Behind the suction mouth of a robot vacuum, a flexible lip gathers dirt that the air hasn't yet lifted. Origin on the floor at the robot's centre; y ahead, z up; mm.

- Mouth: x ±40, y 11 to 25.
- Seat: flat, facing down, at z 12.7, from y 7.5 back to −2.5. Beyond x = ±43 it turns 45° ahead for about 11.
- Four spacers, diameter 5 and 1 high, stand on the seat at x ±13 and ±39, y 2.
- A steel strip, 1.5 thick, is screwed up against the spacers and holds the lip. Its screw heads hang 2.2 below it, to z 8.0. Its front edge is at y 5.2.
- The lip must bend over 5 mm door strips, driving either way at 0.29 m/s.
- It must not rub on a flat hard floor, but come within 1 mm of it.
- Make 100,000 a year.

TPE bends over door strips and moulds in one shot, foot and blade together.

The foot is a flat band, 9 deep and 1.2 thick. The steel strip stops on the 1.0 spacers, so it squeezes the foot by a sixth and no more, however hard the screws are driven. The foot's 5.2 holes fit round the spacers and locate it.

The blade hangs from the foot's front edge, 4 behind the mouth and 0.4 clear of the strip. It is 1.4 thick at the root and about 1.0 at the tip, from 1° of draft each side. Its free length is 10.9, of which 9.6 lies below the steel strip when it bends back, and 7.4 below the mouth's rear wall, which ends at z 8, when it bends ahead. Above a door strip of 5 that leaves 3.0 under the wall, and 3.0 under the screw heads behind, for a blade at most 1.4 thick, so it can fold either way. It ends 0.6 above the floor; that saves drag but lets some air in.

The foot's ends turn ahead at 45° with the seat. A blade that ran on round both corners would steer dirt toward the mouth, but they would brace it like a folded sheet. To clear a door strip its tip swings back about 8, and at each corner the tip's edge would have to grow by 2 × tan 22.5° × 8 = 6.6. So there it would miss the need to bend over door strips. A slit at each corner would cure only that: driving backward, the tip swings about as far ahead, and there a slit 0.6 wide would be shut after 0.6 / (2 × tan 22.5°) = 0.7, its edges jammed together. So the blade is straight, and the turned ends have only the foot. It stops at x ±43, still about 3 past the mouth on each side, but doesn't steer dirt in from beyond.

The model, in build123d:

```python
"""Scraper."""

from build123d import *

DRAFT = 1


def both(*spots):
    """Each spot on the right, then each on the left."""
    return [*spots, *[(-x, y) for x, y in spots]]


Z_TROUGH = 14.7
SCRAPER_Y, SCRAPER_X, SCRAPER_WING, SCRAPER_SCREWS = 7, 43, 8, both((13, 2), (39, 2))
ADD = Mode.ADD
CUT = Mode.SUBTRACT
UP, DOWN = (0, 0, 1), (0, 0, -1)


def outline(points):
    """A closed polygon; a third number rounds that corner."""
    if sum(a[0] * b[1] - a[1] * b[0] for a, b in zip(points, [*points[1:], points[0]])) < 0:
        points = points[::-1]
    with BuildSketch() as sketch:
        Polygon(*[p[:2] for p in points], align=None)
        for x, y, r in [p for p in points if len(p) > 2 and p[2]]:
            fillet(sketch.vertices().sort_by_distance((x, y, 0))[0], r)
    return sketch.face()


def disc(d, x=0, y=0):
    return Face(Wire.make_circle(d / 2, Plane((x, y, 0))))


def drafted(face, z0, z1, draft=DRAFT, on=Plane.XY):
    """The face at z0, narrowing toward z1."""
    face = face if face.normal_at().Z > 0 else -face
    solid = Solid.extrude(face, Vector(0, 0, z1 - z0))
    if draft:
        sides = [f for f in solid.faces() if abs(f.normal_at().Z) < 0.5]
        solid = solid.draft(sides, Plane((0, 0, 0), z_dir=UP if z1 > z0 else DOWN), draft)
    return on.location * Pos(0, 0, z0) * solid


def pad(faces, z0, z1, draft=DRAFT, on=Plane.XY, mode=ADD):
    add([drafted(f, z0, z1, draft, on) for f in (faces if isinstance(faces, list) else [faces])], mode=mode)


def pocket(faces, z0, z1, draft=DRAFT, on=Plane.XY):
    pad(faces, z0, z1, draft, on, CUT)


def bore(spots, d, z0, z1, draft=0, on=Plane.XY):
    pocket([disc(d, *at) for at in spots], z0, z1, draft, on)


def scraper_band(front, back):
    """The straight band behind the mouth, its short ends turned ahead, between two distances behind the blade's edge."""
    line = lambda d: [(-SCRAPER_X - SCRAPER_WING - d * 0.71, SCRAPER_Y + SCRAPER_WING - d * 0.71), (-SCRAPER_X - d * 0.41, SCRAPER_Y - d), (SCRAPER_X + d * 0.41, SCRAPER_Y - d), (SCRAPER_X + SCRAPER_WING + d * 0.71, SCRAPER_Y + SCRAPER_WING - d * 0.71)]
    return line(front) + line(back)[::-1]


Z_FLANGE = Z_TROUGH - 2
SCRAPER_T = 1.2
SPACER_D = 5

with BuildPart() as part:
    pad(outline(scraper_band(0, 9)), Z_FLANGE, Z_FLANGE - SCRAPER_T, 0)
    # The blade is straight and stops at the foot's corners, which would brace it
    pad(outline([(-SCRAPER_X, SCRAPER_Y), (SCRAPER_X, SCRAPER_Y), (SCRAPER_X, SCRAPER_Y - 1.4), (-SCRAPER_X, SCRAPER_Y - 1.4)]), Z_FLANGE - SCRAPER_T, 0.6, 1)
    bore(SCRAPER_SCREWS, SPACER_D + 0.2, Z_FLANGE - SCRAPER_T, Z_FLANGE)

result = part.part
```
